- Job: ties the two side plates of a small underwater vehicle together at the top of the bow, and carries two lamps.
- Datum: x from the vehicle's middle, y aft from its centre, z up from the floor.
- Side plates: inner faces at x = ±140, 10 thick. Each has holes for M4 x 25 countersunk screws at y = -204 and -187, z = 216.
- Lamp holders: top faces at z = 211, 34 wide and 20 long, centred on x = ±62, y = -206. Each has M4 threads 9 to either side of its centre, for screws from above.
- Float: its flat underside lies at z = 221 and must rest flat here.
- Load: under 0.1 kg a lamp with its holder, and knocks in handling.
- Environment: fresh and sea water to 300 m.
- Number: 40 a year.

The strip fills the 10 mm between the lamp holders and the float, so it is routed from 10 mm PP sheet. PP doesn't corrode and is lighter than water.

The side plates' screws go into its ends. They reach 15 mm in, so the M4 threads are 17 deep. They sit in mid-thickness and leave 3 mm of plastic above and below. These holes are drilled and tapped in a jig, because the router can't reach the edges.

The lamp screws are countersunk from above, so that the float lies flat over them.

The strip is 33 mm deep at the ends, which puts 8 mm between each frame screw's axis and the edge. With a straight front edge, the 9 mm countersinks for the lamps would come within 1.5 mm of it. The front therefore steps out by 10 mm over the middle 200 mm, which also covers the holders. The corners of this lip are rounded to 25.

The model, in build123d:

```python
"""Bow strip."""

import math
from collections import namedtuple
from build123d import *

SIDES = (1, -1)
PITCH = {2: 0.4, 2.5: 0.45, 3: 0.5, 4: 0.7, 5: 0.8, 6: 1}
CLEARANCE = {2: 2.4, 2.5: 2.9, 3: 3.4, 4: 4.5, 5: 5.5, 6: 6.6}
Holes = namedtuple("Holes", "places d depth tap thread pitch sink ream", defaults=(0, 0, 0, 0, 0))


def countersunk(places, size, depth):
    return Holes(places, CLEARANCE[size], depth, sink=2.24 * size)


def tapped(places, size, thread, pitch=None):
    pitch = pitch or PITCH[size]
    return Holes(places, round(size - pitch, 2), round(thread + 2.5 * pitch, 1), size, thread, pitch)


def seats(holes, out=0):
    """A place for each hole's screw: z points out of the work."""
    return [Plane(Vector(mouth) - Vector(way) * out, z_dir=-Vector(way)).location for mouth, way in holes.places]


PLATE = 10
HALF_WIDTH = 150
INSIDE = HALF_WIDTH - PLATE
NOSE_RADIUS = 25
STRIP_Z = 211
FLOAT_Z = STRIP_Z + PLATE
BOW_SCREWS_Y = (-204, -187)
STRIP_MARGIN = 8
BOW_LIP, BOW_LIP_WIDTH = 10, 200
FRAME_THREAD = 17  # depth of the tapped holes in the plates' edges
LAMP_X = 62
LAMP_Y = -196
HOLDER_THICK = 20
HOLDER_SCREW_X = 9
HOLDER_Y = LAMP_Y - HOLDER_THICK / 2
DOWN = (0, 0, -1)


def in_edges(spots):
    """Tapped holes for the side plates' screws, at (y, z) in both ends of a cross member."""
    return tapped([((s * INSIDE, y, z), (-s, 0, 0)) for s in SIDES for y, z in spots], 4, FRAME_THREAD)


BOW_SPOTS = [(y, STRIP_Z + PLATE / 2) for y in BOW_SCREWS_Y]
STRIP_LAMP_HOLES = countersunk([((s * LAMP_X + t * HOLDER_SCREW_X, HOLDER_Y, FLOAT_Z), DOWN) for s in SIDES for t in SIDES], 4, PLATE)


def section(*points):
    """Half section of a turned piece, from (diameter, z) corners."""
    with BuildSketch(Plane.XZ) as sketch:
        Polygon(*[(d / 2, z) for d, z in points], align=None)
    return sketch.sketch


def drill(*patterns):
    """Cuts hole patterns in the part that is being built. Each ends in the drill's point."""
    for holes in patterns:
        mouth, wide = holes.tap or holes.ream or holes.d, holes.ream or holes.d
        corners = [(0, 0), (holes.sink, 0), (mouth, (mouth - holes.sink) / 2)] if holes.sink else [(0, 0), (mouth, 0)]
        if holes.tap:
            corners += [(mouth, -holes.thread), (wide, -holes.thread)]
        with BuildPart(mode=Mode.PRIVATE) as bit:
            revolve(section(*corners, (wide, -holes.depth), (0, -holes.depth - 0.3 * holes.d)), Axis.Z)
        with Locations(*seats(holes)):
            add(bit.part, mode=Mode.SUBTRACT)


def corners_at(sketch, *points):
    return [v for v in sketch.vertices() if any(math.dist((v.X, v.Y), p) < 0.01 for p in points)]


def strip_outline(screws_y):
    with BuildSketch() as outline:
        with Locations((0, sum(screws_y) / 2)):
            Rectangle(2 * INSIDE, screws_y[1] - screws_y[0] + 2 * STRIP_MARGIN)
    return outline.sketch


front = BOW_SCREWS_Y[0] - STRIP_MARGIN
with BuildPart() as strip:
    with BuildSketch(Plane.XY.offset(STRIP_Z)) as outline:
        add(strip_outline(BOW_SCREWS_Y))
        half = BOW_LIP_WIDTH / 2
        lip = [(half + 2 * BOW_LIP, front), (-half - 2 * BOW_LIP, front), (-half, front - BOW_LIP), (half, front - BOW_LIP)]
        Polygon(*lip, align=None)
        fillet(corners_at(outline, *lip), NOSE_RADIUS)
    extrude(amount=PLATE)
    drill(STRIP_LAMP_HOLES, in_edges(BOW_SPOTS))

result = strip.part
```
